Behind an opening in the side of a pellet grill's hopper are mains wiring, a fan and a gearmotor. This part closes it and comes off only with a tool.

From the opening's centre:

- The opening is 200 mm wide and 330 mm high, in a 2 mm steel wall, which is earthed.
- The wall is flat to 124 mm either side and to 195 mm below.
- Six 3.3 mm holes for 4.2 mm tapping screws lie at 111 mm either side, at heights of -176, 0 and 176 mm.
- A soft foam seal, 2 mm thick and 20 mm wide, is bonded round the opening, starting 2 mm from its edge. It should be squeezed to 1.4 mm.
- Rain runs down the wall.
- 300 a year.

The cover has to press a foam ring evenly, so that rain which reaches the ring's outer edge gets no further. A flat plate with enough screws does that, laser-cut from 2 mm mild steel and painted like the wall.

At 244 × 374 mm it overlaps the opening by 22 mm on every side, so it covers the whole seal and ends flush with its outer edge. It stays 2 mm inside the wall's flat part at the sides, and 8 mm inside it at the bottom.

The eight holes are 4.5 mm, a loose fit for the tapping screws. They lie 11 mm from the edge, in the middle of the overlap, so each screw presses straight down on the foam. The pair at mid-height halves the long side to 176 mm between screws, which helps the thin sheet keep the seal closed. The corners have a 6 mm radius.

The short sides have a screw midway too. Without it they would have 222 mm between screws. Foam that pushes back with about 0.03 N/mm², or 0.6 N per mm of its length, would bow a 110 mm wide strip of the sheet there by 5 × 0.6 × 222⁴ / (384 × 210,000 × 73) = 1.2 mm. That is twice the 0.6 mm squeeze, so the foam would be left almost slack in the middle of the top edge, where the rain arrives. At 111 mm between screws the bow falls to a sixteenth, under 0.1 mm. Down the long sides the sheet runs on over the middle screw, and the same push bows it by 0.6 × 176⁴ / (185 × 210,000 × 73) = 0.2 mm, which leaves 0.4 mm of the squeeze.

The wall has no holes yet for the two added screws. Its designer is asked for two more of 3.3 mm, midway along the top and bottom at heights of 176 and -176 mm, and for the foam to be pierced there.

The cover needs an earth of its own. Foam and paint part it from the wall, and the screw heads sit on paint, so a loose live wire could make it live. Toothed washers under the heads wouldn't surely cut through the paint, as the screws pull only against soft foam. So an M4 stud, 10 mm long, is welded to the cover's inner face, 20 mm below the top of the opening. The wall's designer is asked for another on the wall's inside, where a spanner reaches it through the opening. Both stay free of paint, and an earth lead joins them, with ring terminals, lock washers and nuts. It is long enough to lay the cover aside, and its slack is led clear of the fan and the gearmotor.

The part in CadQuery (millimetres):

```python
"""Service cover."""

import cadquery as cq

THIN = 2
CLEAR = {4: 4.5, 5: 5.5, 6: 6.6, 8: 9, 10: 11}
HATCH = (200, 330)
HATCH_LAP = 22
HATCH_SCREWS = (222, 176, 2, 3)
EARTH_STUD, EARTH_STUD_UP = (4, 10), 145  # M4, welded to the inner face and kept free of paint


result = (
    cq.Workplane("XY")
    .box(HATCH[0] + 2 * HATCH_LAP, HATCH[1] + 2 * HATCH_LAP, THIN, centered=(True, True, False))
    .edges("|Z")
    .fillet(6)
    .faces(">Z")
    .workplane(origin=(0, 0, THIN))
    .rarray(*HATCH_SCREWS)
    .hole(CLEAR[4])
    .pushPoints([(0, -HATCH_SCREWS[1]), (0, HATCH_SCREWS[1])])  # midway along the top and bottom
    .hole(CLEAR[4])
    .union(cq.Workplane("XY").center(0, EARTH_STUD_UP).circle(EARTH_STUD[0] / 2).extrude(-EARTH_STUD[1]))
)
```
